- Job: carry the outer edges of a delivery robot's deck, beyond two upright side frames. One beam at the front end of the frames, one at the rear: 600 a year.
- Datum: centre line, floor, and the plane of the frames' ends.
- Frames: steel, at x ±110 to 113, up to 200 high.
- Deck: underside 200 high, held by M5 screws from above at x ±236, 19 outside the end plane.
- Load: 150 N at each end, at x 236; 450 N when a wheel drops off a sill.
- At the rear, leads pass lengthwise in bushes for 25 mm holes, at x 45, ±130, ±163 and ±196, 172 high.
- 19 outside the end plane, M4 screw ends stick out under the deck at x ±15 (front), and a 5 mm key must reach screws below at x ±149 and ±167 (rear).
- Room: x ±265, from 135 to 200 high.

Each end is a cantilever of 123 mm from the side frame, and the deck needs a flat seat on top. An angle does both: 3 mm S235, laser-cut with one bend, 55 high with a 30 mm lip. It closes the frames' ends and is welded to them.

In bending, the weakest section is at the lead hole at x 130. There 450 N × 106 mm = 48 N m acts on about 1,600 mm³, which gives 30 MPa. The deck screws also load the lip 17.5 mm outside the middle of the web, and so twist the angle: 450 N × 17.5 mm = 7.9 N m. At the hole, with a torsion constant of about 510 mm⁴, that is 46 MPa of shear. Together they make 85 MPa. At x 167 a key hole in the lip lies over the next lead hole. The torsion constant falls to about 450 mm⁴ there, and the shear rises to 52 MPa. With 450 N × 69 mm = 31 N m, or 19 MPa of bending, that makes 92 MPa, the most in the beam, against a yield strength of 235 MPa. The web could be lower, but the 25 mm holes need metal above and below them.

The lip has 6.4 mm holes for press-in M5 nuts, since 3 mm of sheet is little thread for a deck screw. Six 8 mm holes in it clear the screw ends and let the key through.

Front and rear need different holes. I cut both sets in every beam, so that one part, turned round, serves both ends. At the rear, the lead hole at x -45 stays empty.

The part in CadQuery (millimetres):

```python
"""Cross beam. One carries the deck beside the cabinet's front uprights and one beside the rear ones; its web lies on y = 0."""

import cadquery as cq

SIDES = (-1, 1)  # left, right
DRIVER_WAY = 8
SPAR_T = 3
CROSS_W, CROSS_H, CROSS_LIP, CROSS_SCREW = 510, 55, 30, 19  # a beam across each end of the side frames
CROSS_WAY_XS = (45, 130, 163, 196)
CROSS_WAY_Z = 172
CROSS_WAY_D = 25
DECK_Z = 200
BATTERY_WAY = (218, 200)
CARRIER_X = 158
TAIL_HOLES = (18, 22)
STRAP_W = 50
STRAP_FOOT = 30
PROFILE = 30
CARGO_W = 440
LINER_T = 1


def pair(dx, about=(0, 0)):
    return [(about[0] + side * dx / 2, about[1]) for side in SIDES]


def both_sides(points):
    return [(side * x, y) for side in SIDES for x, y in points]


STRAP_HOLES = (STRAP_W - 20, BATTERY_WAY[1] + 2 * STRAP_FOOT - 14)
FRAME_X = CARGO_W / 2 + LINER_T  # inner faces of the cabinet's uprights, which stand on the deck
UPRIGHT_X = FRAME_X + PROFILE / 2

ways = pair(STRAP_HOLES[0]) + both_sides(pair(TAIL_HOLES[0], (CARRIER_X, 0)))
deck = cq.Workplane("XY", origin=(0, -CROSS_SCREW, DECK_Z))
web = cq.Workplane("XZ", origin=(0, -SPAR_T, CROSS_WAY_Z))

beam = (
    cq.Workplane("YZ")
    .moveTo(0, DECK_Z - CROSS_H)
    .lineTo(0, DECK_Z - 2 * SPAR_T)
    .tangentArcPoint((-2 * SPAR_T, 2 * SPAR_T))
    .lineTo(-CROSS_LIP, DECK_Z)
    .lineTo(-CROSS_LIP, DECK_Z - SPAR_T)
    .lineTo(-2 * SPAR_T, DECK_Z - SPAR_T)
    .tangentArcPoint((SPAR_T, -SPAR_T))
    .lineTo(-SPAR_T, DECK_Z - CROSS_H)
    .close()
    .extrude(CROSS_W / 2, both=True)
)
beam = beam.copyWorkplane(deck).pushPoints(pair(2 * UPRIGHT_X)).hole(6.4, 2 * SPAR_T)
beam = beam.copyWorkplane(deck).pushPoints(ways).hole(DRIVER_WAY, 2 * SPAR_T)  # for the screw ends under the deck (front), and for a key to the screws below (rear)
beam = beam.copyWorkplane(web).pushPoints(both_sides([(x, 0) for x in CROSS_WAY_XS])).hole(CROSS_WAY_D, 2 * SPAR_T)

result = beam
```
